Each rotor arm of our cargo drone carries a motor controller on top of its 50 mm tube. Please design the housing that closes it from above and cools it.

Datum: the tube's axis under the controller's middle, x outboard, z up. The housing presses on a foam gasket, 151.4 x 57.4 mm outside and 5 mm wide, at z 34. The board is 142 x 49 mm; its upper face lies at z 51, and M3 screws hold it from below at x -56 and 44, y ±20. Its transistors press upward through a 52 x 47 mm thermal pad centred at x 10, whose upper face is at z 53. Three live posts, 9 mm thick, rise to z 58 at x 60, y -12, 0 and 12; we bond an insulating bed, 54 mm wide, into the roof round them, from x 50 outboard. Status lights shine up at x -66, where we bond an 11 x 40 mm lens over their opening. Side guards, bonded to the tube, hold the housing down with M3 screws at x ±62, z 38.

Expect about 70 W of heat in a hover, in the rotor's downwash, and rain. We need 80,000 a year.

The lid has to be a heat sink as well, so it is aluminium. Die casting in A380 gives walls, fins and bosses in one shot at 80,000 a year.

The shell is 152 x 58 mm at its rim, so all but 0.3 mm of its 3 mm edge lands on the gasket. The roof is 3 mm thick with its underside at z 53, flat against the thermal pad. Sixteen fins stand on it, 50 mm long, 10 mm high and 2.6 mm thick at the root, tapering 3° a side for release. Their flanks add 16 x 2 x 50 x 10 = 16,000 mm² of surface. The temperature under load is still to be tested.

Bosses 2 mm high hang from the roof to seat the board. Above them, outer bosses give the M3 threads depth without breaking through to the rain. The four M3 holes for the guards do break through: the wall there is only 3.1 mm thick and lies above the gasket, so rain could creep in along dry threads. I therefore have those screws set in liquid thread sealant over the wall's full thickness. A low-strength grade lets a hex key undo them; whenever the housing has been off, the threads are cleaned and sealed afresh. A 14 x 38 mm window leaves 2.5 mm round the live posts for insulation. A 6 x 24 mm slot lets the status lights out. The bonded bed and lens close these two openings.

The model, in build123d:

```python
"""Controller case."""

from collections import namedtuple
from math import radians, tan
from build123d import *

ESC_L = 152
ESC_W = 58
ESC_RIM = 34
ESC_TOP = 56
ESC_WALL = 3
ESC_BOARD_HOLES = [(x, y) for x in (-56, 44) for y in (-20, 20)]
ESC_GAP = 2
GUARD_SCREW_X = 62
GUARD_SCREW_Z = 38
LENS_X = -66
PHASE_X = 60
PHASE_PITCH = 12
PITCH = {3: 0.5, 4: 0.7, 5: 0.8, 6: 1, 8: 1.25, 10: 1.5}
TAP_DRILL = {3: 2.5, 4: 3.3, 5: 4.2, 6: 5, 8: 6.8, 10: 8.5}
Y = Vector(0, 1, 0)
Z = Vector(0, 0, 1)
FLIP = Rot(180, 0, 0)
CUT = Mode.SUBTRACT


def seat(at, out):
    """A place whose z points out of a face."""
    return Plane(Vector(at), z_dir=Vector(out)).location


def rect(x0, x1, y0, y1):
    return [(x0, y0), (x1, y0), (x1, y1), (x0, y1)]


def centred(length, width):
    return rect(-length / 2, length / 2, -width / 2, width / 2)


def inset(points, by):
    """The polygon with each side moved inward."""
    corners = [Vector(*p[:2]) for p in points]
    triples = list(zip(corners[-1:] + corners, corners, corners[1:] + corners[:1]))
    sense = 1 if sum(b.cross(c).Z for _, b, c in triples) > 0 else -1
    moved = []
    for (a, b, c), given in zip(triples, points):
        first, second = (Z.cross(side.normalized()) * sense for side in (b - a, c - b))
        corner = b + (first + second) * (by / (1 + first.dot(second)))
        moved.append((corner.X, corner.Y, *given[2:]))
    return moved


def outline(points, plane=Plane.XY, r=0):
    """A polygon sketch; a corner's third number is its own radius or, if negative, its chamfer."""
    corners = [(Vector(*p[:2]), p[2] if len(p) > 2 else r) for p in points]
    with BuildSketch() as sketch:
        Polygon(*[p[:2] for p in points], align=None)
        for radius in {radius for _, radius in corners if radius}:
            (fillet if radius > 0 else chamfer)([v for v in sketch.vertices() if (Vector(v), radius) in corners], abs(radius))
    return plane * sketch.sketch.face()


def drafted(points, plane, start, end, draft=1, r=0, mode=Mode.ADD):
    """A prism that narrows from start to end."""
    foot = Plane(plane.offset(start).origin, z_dir=plane.z_dir * (end - start))
    straight = Solid.extrude(outline(points, plane.offset(start), r), plane.z_dir * (end - start))
    flanks = [face for face in straight.faces() if abs(face.normal_at().dot(plane.z_dir)) < 0.5]
    add(straight.draft(flanks, foot, draft), mode=mode)


def peg(at, along, d, length, draft=0, mode=Mode.ADD):
    """A round boss or pin that narrows along its length."""
    plane, tip = Plane(Vector(at), z_dir=Vector(along)), d / 2 - length * tan(radians(draft))
    add(Solid.make_cone(d / 2, tip, length, plane) if draft else Solid.make_cylinder(d / 2, length, plane), mode=mode)


Drilling = namedtuple("Drilling", "seat d depth kind", defaults=["plain"])  # kind: plain, tap or ream


def drill(holes):
    bores = [Solid.make_cylinder(hole.d / 2, hole.depth, Plane(hole.seat * FLIP)) for hole in holes]
    pilots = [Solid.make_cylinder(TAP_DRILL[hole.d] / 2, hole.depth + 2 * PITCH[hole.d], Plane(hole.seat * FLIP)) for hole in holes if hole.kind == "tap"]
    add(bores + pilots, mode=CUT)


GUARD_SCREWS = [seat((x, way * ESC_W / 2, GUARD_SCREW_Z), Y * way) for way in (1, -1) for x in (-GUARD_SCREW_X, GUARD_SCREW_X)]  # through the wall: set in thread sealant
ESC_CEILING = ESC_TOP - ESC_WALL
ESC_BOARD_SEAT = Pos(0, 0, ESC_CEILING - ESC_GAP) * FLIP
ESC_HOLES = [Drilling(screw, 3, 4.5, "tap") for screw in GUARD_SCREWS] + [Drilling(ESC_BOARD_SEAT * Pos(x, y), 3, 5.5, "tap") for x, y in ESC_BOARD_HOLES]
POST_WINDOW = rect(PHASE_X - 7, PHASE_X + 7, -PHASE_PITCH - 7, PHASE_PITCH + 7)
machined = True

with BuildPart() as case:
    drafted(centred(ESC_L, ESC_W), Plane.XY, ESC_RIM, ESC_TOP, 1.2, 5)
    fillet(case.edges().group_by(Axis.Z)[-1], 2)
    drafted(inset(centred(ESC_L, ESC_W), ESC_WALL), Plane.XY, ESC_RIM, ESC_CEILING, 2.2, 2, CUT)
    with Locations(*ESC_BOARD_HOLES):
        peg((0, 0, ESC_TOP), Z, 8, 4.5, 5)
        peg((0, 0, ESC_CEILING), -Z, 7, ESC_GAP, 5)
    drafted(POST_WINDOW, Plane.XY, ESC_CEILING, ESC_TOP, -3, 6, CUT)
    drafted(rect(LENS_X - 3, LENS_X + 3, -12, 12), Plane.XY, ESC_CEILING, ESC_TOP, -5, 2, CUT)
    with Locations((-3, 0)), GridLocations(6, 0, 16, 1):
        drafted(centred(2.6, 50), Plane.XY, ESC_TOP, ESC_TOP + 10, 3)  # fins
    if machined:
        drill(ESC_HOLES)

result = case.part
```
